Design the front end of a servo motor: it mounts the motor, carries the front bearing and closes the body. Datum: the mounting face, distances toward the rear.

- Machine: 60 mm square flange, pilot 50 h7 and 3 high in front, four 5.5 holes on a 70 circle at 45 degrees. Nothing but the pilot stands proud of the face.
- Housing: front face at 10, bore 54 and 6 deep, four M3 threads 26.3 out and 16.5 to one side, clockwise seen from the rear, a quarter turn apart. Its body is a cross, 60 over flats 39 wide.
- Bearing 15 x 35 x 11, from 4.5 to 15.5, held both ways.
- Shaft seal 15 x 26 x 5, from -2.5 to 2.5.
- Winding: starts at 19, and beyond radius 26 at 17.

Loads: 322 N across the bearing, up to 115 N along it with the preload, 3.9 N m. It runs warm, in oil mist, to IP65. 20,000 a year.

Flange, bearing seat and pilot in one piece suit a die casting in A380 at 20,000 a year. The pilot, seal seat, bearing seat and spigot are then turned, because they must share one axis.

The spigot is 53.97 mm in the 54 mm bore. Its groove leaves 1.18 mm for a 1.5 mm O-ring, a squeeze of 21%. The bearing seat is 34.98 mm, with a circlip groove behind the bearing. A second O-ring groove in the seat keeps the outer ring from creeping when the warm aluminium grows away from it.

The bearing boss is 41 mm across and ends at 18.5, 0.5 mm short of the winding. Around it a pocket is cored to 3 mm from the mounting face, with six 2 mm ribs, so the wall stays even and the boss stiff. The screw notches have their floor at 5.5 mm. With a 1 mm washer and a 3 mm head, the screws stay 1.5 mm below the mounting face.

CAD program (CadQuery, mm):

```python
"""Front shield."""

from math import cos, radians, sin, tan
import cadquery as cq

FRAME = 60
LOBE = 39  # width of each flat
CHANNEL = 23  # the 45 degree floor of a corner channel meets the lobe this far from the axis
LOBE_R, CHANNEL_R = 2, 1
HOUSING_AT = 10
SCREW_ALONG, SCREW_OUT = 16.5, 26.3
NOTCH_W = 7
M3_CLEAR = 3.4
LEAD_IN = 0.5
SPIGOT_PLAY = 0.03
FLANGE_L, FLANGE_R, FLANGE_DRAFT = 7.5, 3.5, 1.7
FLANGE_CREST, EAR_EDGE_R = 6.5, 0.9  # the flange is widest at its parting line
PILOT_D, PILOT_H = 49.98, 3
MOUNT_PCD, MOUNT_D = 70, 5.5
FRONT_SEAT = 5.5  # floor of the screw notches
RECESS_OD, RECESS_ID, RECESS_DEPTH, RECESS_LIP_R = 41, 31, 2.5, 0.6
FRONT_BOSS_D, FRONT_BOSS_END = 41, 18.5
FRONT_POCKET_D, FRONT_POCKET_AT = 48.6, 3
LOBE_CORE, LOBE_CORE_W = ((27, 14.3), (27, 16.3)), 3
WEB_BORE, RELIEF_D, RELIEF_L = 23, 30, 0.5
RIB_W, FRONT_RIBS = 2, 6
CORE_DRAFT, CORE_R, POCKET_R = 3, 0.6, 1.4
FRONT_BORE = 54
FRONT_SPIGOT_L = 5
GROOVE_W = 2
GROOVE_DEPTH = 1.18
GROOVE_FROM = 1
FRONT_BEARING, FRONT_BEARING_AT = (15, 35, 11), 4.5
CIRCLIP_GROOVE_D = 37
CIRCLIP_GROOVE_W = 1.6
SEAL, SEAL_AT = (15, 26, 5), -2.5
FRONT_SEAT_D = FRONT_BEARING[1] - 0.02  # N7
CREEP_DEPTH = 1.3  # an O-ring in the bearing seat, squeezed 13%, keeps the outer ring from creeping when the hot shield lets go of it
FRONT_CREEP_AT = FRONT_BEARING_AT + FRONT_BEARING[2] / 2
CIRCLIP_AT = FRONT_BEARING_AT + FRONT_BEARING[2]


def polar(r, angle):
    return r * cos(radians(angle)), r * sin(radians(angle))


def turned(point, angle):
    (x, y), c, s = point, cos(radians(angle)), sin(radians(angle))
    return x * c - y * s, x * s + y * c


def lean(depth, angle):
    return depth * tan(radians(angle))


QUARTERS = (0, 90, 180, 270)
SHIELD_SCREWS = [turned((SCREW_OUT, -SCREW_ALONG), a) for a in QUARTERS]
MOUNT_HOLES = [polar(MOUNT_PCD / 2, a + 45) for a in QUARTERS]


def half_section(*points):
    """A closed (radius, z) outline, to be revolved about z."""
    return cq.Workplane("XZ").polyline(points).close()


def body_corners():
    """The body's outline as (x, y)."""
    quarter = [(FRAME / 2, LOBE / 2), (CHANNEL, LOBE / 2), (LOBE / 2, CHANNEL), (LOBE / 2, FRAME / 2)]
    return [turned(p, a) for a in QUARTERS for p in quarter]


def ear_outline():
    """The flange at the notch floors, with its four screw notches."""
    edge, straight = side / 2, side / 2 - FLANGE_R
    notch, corner = (NOTCH_W - 0.4) / 2, 0.8
    low, high = -SCREW_ALONG - notch, -SCREW_ALONG + notch
    outline = cq.Workplane("XY", origin=(0, 0, FRONT_SEAT)).moveTo(edge, -straight)
    for a in QUARTERS:
        outline = (
            outline.lineTo(*turned((edge, low - corner), a))
            .tangentArcPoint(turned((edge - corner, low), a), relative=False)
            .lineTo(*turned((SCREW_OUT, low), a))
            .tangentArcPoint(turned((SCREW_OUT, high), a), relative=False)
            .lineTo(*turned((edge - corner, high), a))
            .tangentArcPoint(turned((edge, high + corner), a), relative=False)
            .lineTo(*turned((edge, straight), a))
            .tangentArcPoint(turned((straight, edge), a), relative=False)
        )
    return outline.close()


def spigot(bore, root, length, way):
    """The (radius, z) points of a spigot with its O-ring groove and lead-in, from its root to its end."""
    r, groove = (bore - SPIGOT_PLAY) / 2, bore / 2 - GROOVE_DEPTH
    steps = [(r, 0), (r, GROOVE_FROM), (groove, GROOVE_FROM), (groove, GROOVE_FROM + GROOVE_W), (r, GROOVE_FROM + GROOVE_W), (r, length - LEAD_IN), (r - LEAD_IN, length)]
    return [(x, root + way * z) for x, z in steps]


def creep_groove(bearing, middle):
    """The (radius, z) outline of the O-ring's groove in a bearing seat."""
    r, a, b = bearing[1] / 2 + CREEP_DEPTH, middle - GROOVE_W / 2, middle + GROOVE_W / 2
    return half_section((0, a), (r, a), (r, b), (0, b))


seat, end, spigot_end = FRONT_SEAT_D / 2, FRONT_BOSS_END, HOUSING_AT + FRONT_SPIGOT_L
seal_floor, relief = SEAL_AT + SEAL[2], FRONT_BEARING_AT - RELIEF_L
side = FRAME - 2 * lean(FLANGE_CREST - FRONT_SEAT, FLANGE_DRAFT)

at_crest = cq.Workplane("XY", origin=(0, 0, FLANGE_CREST))
crest = cq.Sketch().rect(FRAME, FRAME).vertices().fillet(FLANGE_R + (FRAME - side) / 2).reset()
shield = (
    at_crest.placeSketch(crest)
    .extrude(FLANGE_L - FLANGE_CREST, taper=FLANGE_DRAFT)
    .faces(">Z")
    .edges()
    .fillet(EAR_EDGE_R)
)
shield = shield.union(at_crest.placeSketch(crest).extrude(FRONT_SEAT - FLANGE_CREST, taper=FLANGE_DRAFT))
shield = shield.union(ear_outline().extrude(-FRONT_SEAT, taper=FLANGE_DRAFT))

corners = body_corners()
body = (
    cq.Sketch()
    .polygon(corners + corners[:1])
    .vertices("not (>X or <X or >Y or <Y)")
    .fillet(CHANNEL_R)
    .reset()
    .vertices(">X or <X or >Y or <Y")
    .fillet(LOBE_R)
    .reset()
)
shield = shield.union(at_crest.placeSketch(body).extrude(HOUSING_AT - FLANGE_CREST, taper=FLANGE_DRAFT))

# Each lobe is cored out at the end that has no screw
(core_x, core_y), (_, core_end) = LOBE_CORE
core = (
    cq.Workplane("XY", origin=(core_x, core_y, HOUSING_AT))
    .slot2D(2 * (core_end - core_y) + LOBE_CORE_W, LOBE_CORE_W, 90)
    .extrude(FRONT_POCKET_AT - HOUSING_AT, taper=CORE_DRAFT)
    .faces("<Z")
    .edges()
    .fillet(CORE_R)
)
for a in QUARTERS:
    shield = shield.cut(core.rotate((0, 0, 0), (0, 0, 1), a))

# Pilot with its ring-shaped recess
floor = RECESS_DEPTH - PILOT_H
recess = half_section((RECESS_ID / 2, -PILOT_H), (RECESS_OD / 2, -PILOT_H), (RECESS_OD / 2 - 0.5, floor), (RECESS_ID / 2 + 0.5, floor)).revolve()
pilot = (
    half_section((0, 0), (0, -PILOT_H), (PILOT_D / 2 - 0.3, -PILOT_H), (PILOT_D / 2, -PILOT_H + 0.3), (PILOT_D / 2, 0))
    .revolve()
    .cut(recess)
)
pilot = pilot.edges("%CIRCLE").filter(lambda e: abs(e.Center().z - floor) < 0.01).fillet(1)
pilot = (
    pilot.edges("%CIRCLE")
    .filter(lambda e: abs(e.Center().z + PILOT_H) < 0.01 and e.radius() < RECESS_OD / 2 + 0.1)
    .fillet(RECESS_LIP_R)
)
shield = shield.union(pilot)

# Spigot, bearing boss, and the ribbed pocket between them
shield = shield.union(half_section((0, HOUSING_AT), *spigot(FRONT_BORE, HOUSING_AT, FRONT_SPIGOT_L, 1), (0, spigot_end)).revolve())
at_spigot_end = cq.Workplane("XY", origin=(0, 0, spigot_end))
shield = shield.union(at_spigot_end.circle(FRONT_BOSS_D / 2).extrude(end - spigot_end, taper=CORE_DRAFT))
pockets = (
    cq.Sketch()
    .circle(FRONT_POCKET_D / 2)
    .circle(FRONT_BOSS_D / 2, mode="s")
    .parray(FRONT_BOSS_D / 2, 0, 360, FRONT_RIBS)
    .rect(FRONT_BOSS_D / 2, RIB_W, mode="s")
    .reset()
    .vertices()
    .fillet(POCKET_R)
    .reset()
)
shield = shield.cut(
    at_spigot_end.placeSketch(pockets)
    .extrude(FRONT_POCKET_AT - spigot_end, taper=CORE_DRAFT)
    .faces("<Z")
    .edges()
    .fillet(CORE_R)
)

# Seal seat, bearing seat, and the grooves for circlip and O-ring
shield = shield.cut(half_section(
    (0, -PILOT_H), (SEAL[1] / 2 + 0.4, -PILOT_H), (SEAL[1] / 2, -PILOT_H + 0.4), (SEAL[1] / 2, seal_floor), (WEB_BORE / 2, seal_floor),
    (WEB_BORE / 2, relief), (RELIEF_D / 2, relief), (RELIEF_D / 2, FRONT_BEARING_AT), (seat, FRONT_BEARING_AT), (seat, CIRCLIP_AT),
    (CIRCLIP_GROOVE_D / 2, CIRCLIP_AT), (CIRCLIP_GROOVE_D / 2, CIRCLIP_AT + CIRCLIP_GROOVE_W), (seat, CIRCLIP_AT + CIRCLIP_GROOVE_W),
    (seat, end - LEAD_IN), (seat + LEAD_IN, end), (0, end)).revolve())
shield = shield.cut(creep_groove(FRONT_BEARING, FRONT_CREEP_AT).revolve())

below = cq.Workplane("XY", origin=(0, 0, -PILOT_H))
shield = shield.cut(below.pushPoints(MOUNT_HOLES).circle(MOUNT_D / 2).extrude(PILOT_H + end))
shield = shield.cut(below.pushPoints(SHIELD_SCREWS).circle(M3_CLEAR / 2).extrude(PILOT_H + end))

result = shield
```
